A printing blade 350 mm long and 45 mm high is gripped along its upper 22 mm between a backing bar and this clamping piece. The bar is 6.35 mm thick and has six M5 threads on its centre line, at ±30, ±90 and ±150 mm from the middle; the blade is 7 mm thick. The clamped pack is slid lengthwise through holders whose openings are 20.3 mm across the pack and 22.6 mm high. In use the blade's edge is dragged with up to 320 N, and the pack is washed after each job. Forty are needed annually.

The opening leaves 20.3 − 13.35 = 6.95 mm for this piece, and plate of 6.35 mm keeps 0.6 mm of play. It is 350 × 22 mm, so it grips the blade over its full length and stays within the 22.6 mm height. The corners have a 4 mm radius, which helps it enter the holders.

Raised screw heads would catch in the openings as the pack slides through. The six 5.5 mm holes are therefore countersunk to 11.2 mm, and the heads lie flush.

The drag tries to tip the blade out of the grip. About 320 × 45/22 = 655 N then bears on the lower edge, or 1.9 N/mm. Over the 60 mm between screws that gives roughly 9 MPa at the countersinks, so the grip stays even. Aluminium 6061-T6 is light to handle, and anodising stands the washing.

The model, in CadQuery:

```python
"""Blade strap."""

import cadquery as cq

PLATE_6 = 6.35
CLEAR = {3: 3.4, 4: 4.5, 5: 5.5, 6: 6.6, 8: 9, 10: 11}  # ISO 273
FLAT_HEAD = {4: (8.96, 2.5), 5: (11.2, 3)}  # ISO 10642
BLADE_L = 350
STRAP_W, BLADE_SCREWS = 22, (-150, -90, -30, 30, 90, 150)

screws = [(x, 0) for x in BLADE_SCREWS]
strap = (
    cq.Workplane("XY")
    .box(BLADE_L, STRAP_W, PLATE_6, centered=(True, True, False))
    .edges("|Z")
    .fillet(4)
    .faces(">Z")
    .workplane(origin=(0, 0, PLATE_6))
    .pushPoints(screws)
    .cskHole(CLEAR[5], FLAT_HEAD[5][0], 90)
)

result = strap
```
